A magnetic encoder ring, 37 x 27 x 1.5 mm, has to turn with a motor shaft at 3,030 rpm and be read by a chip on the circuit board under it. From the shaft's shoulder, a 25 mm journal runs toward the board and a 20 mm end with two flats, 18.6 mm across, runs away from it. The board's top is 2.8 mm below the shoulder, and its hole is 28 mm. The ring's lower face must stand 2 mm above the board. A brake plate bears 1.2 mm above the shoulder, and its spring presses toward the shoulder with 196 N. The board must come out for service without breaking a bond. We need 12,000 a year.

Bonding the ring to the shaft would trap the board beneath it. So the ring is bonded to a carrier that slides off over the shaft's end.

The carrier is a cup turned from 6061, which leaves the ring's field alone. Its skirt fits the 25 mm journal over 4.4 mm of length, so the ring runs true. The skirt is 26.95 mm outside, which passes the board's hole with 0.5 mm to spare and leaves a bond gap inside the ring.

A 1.2 mm web lies between shoulder and brake plate, where the brake's spring clamps it; it needs no screw. The web's eye is broached to 18.66 mm across flats, so the carrier can't creep round the shaft.

A rim of 28 mm, 0.5 mm thick, stops the ring from above and sets its lower face 0.8 mm below the shoulder, 2 mm over the board.

The part in FreeCAD (millimetres):

```python
"""Large ring carrier. Slides over the shaft's flats, and the brake's spring clamps it on the shoulder. With the brake taken off the shaft's end it lifts out, and frees the board.

The shaft's axis is z. Its shoulder lies at z = 27.9, and the board below that."""

import math
import FreeCAD as App
import Part
from FreeCAD import Vector

EDGE = 0.3
SLIP = 0.04  # play of a sliding seat, on the diameter
BOND = 0.05  # play of a bonded seat
BOARD_T = 1.6
RING_LIFT, RING_T = 2, 1.5  # motor encoder's ring
CARRIER_WALL, CARRIER_WEB, CARRIER_RIM, CARRIER_PLAY = 1, 1.2, 0.5, 0.06  # the ring's carrier, and its play on the shaft's flats
BRAKE_FLAT = 0.7

rear = (25, 37, 7)
board_z = 23.5
brake_d = 20
washer_d = 28

# Heights that follow from the stack of parts
z_ring = board_z + BOARD_T + RING_LIFT
z_brake = z_ring + RING_T + CARRIER_RIM
z_carrier = z_brake - CARRIER_WEB

across_flats = brake_d - 2 * BRAKE_FLAT
carrier_d = rear[0] + 2 * CARRIER_WALL
carrier_pilot_hole = brake_d - 2


def turned(section):
    """Revolves a half section about the z axis."""
    points = [Vector(r, 0, z) for r, z in section]
    return Part.Face(Part.makePolygon(points + points[:1])).revolve(Vector(0, 0, 0), Vector(0, 0, 1), 360)


def ring_carrier_section():
    bore, skirt, rim, hole = (rear[0] + SLIP) / 2, (carrier_d - BOND) / 2, washer_d / 2, carrier_pilot_hole / 2
    return [(bore, board_z + EDGE), (bore + EDGE, board_z), (skirt - EDGE, board_z), (skirt, board_z + EDGE),
            (skirt, z_ring + RING_T), (rim, z_ring + RING_T), (rim, z_brake),
            (hole, z_brake), (hole, z_carrier), (bore, z_carrier)]


def ring_carrier_eye():
    r = brake_d / 2 + 0.2  # clear of the shoulder's root
    y = (across_flats + CARRIER_PLAY) / 2
    x = math.sqrt(r**2 - y**2)
    a, b, c, d = Vector(-x, -y, 0), Vector(x, -y, 0), Vector(x, y, 0), Vector(-x, y, 0)
    return Part.Face(Part.Wire([
        Part.LineSegment(a, b).toShape(),
        Part.Arc(b, Vector(r, 0, 0), c).toShape(),
        Part.LineSegment(c, d).toShape(),
        Part.Arc(d, Vector(-r, 0, 0), a).toShape(),
    ]))


eye = ring_carrier_eye()
carrier = turned(ring_carrier_section())
carrier = carrier.cut(eye.extrude(Vector(0, 0, z_brake)))

result = carrier.removeSplitter()
Part.show(result)
```
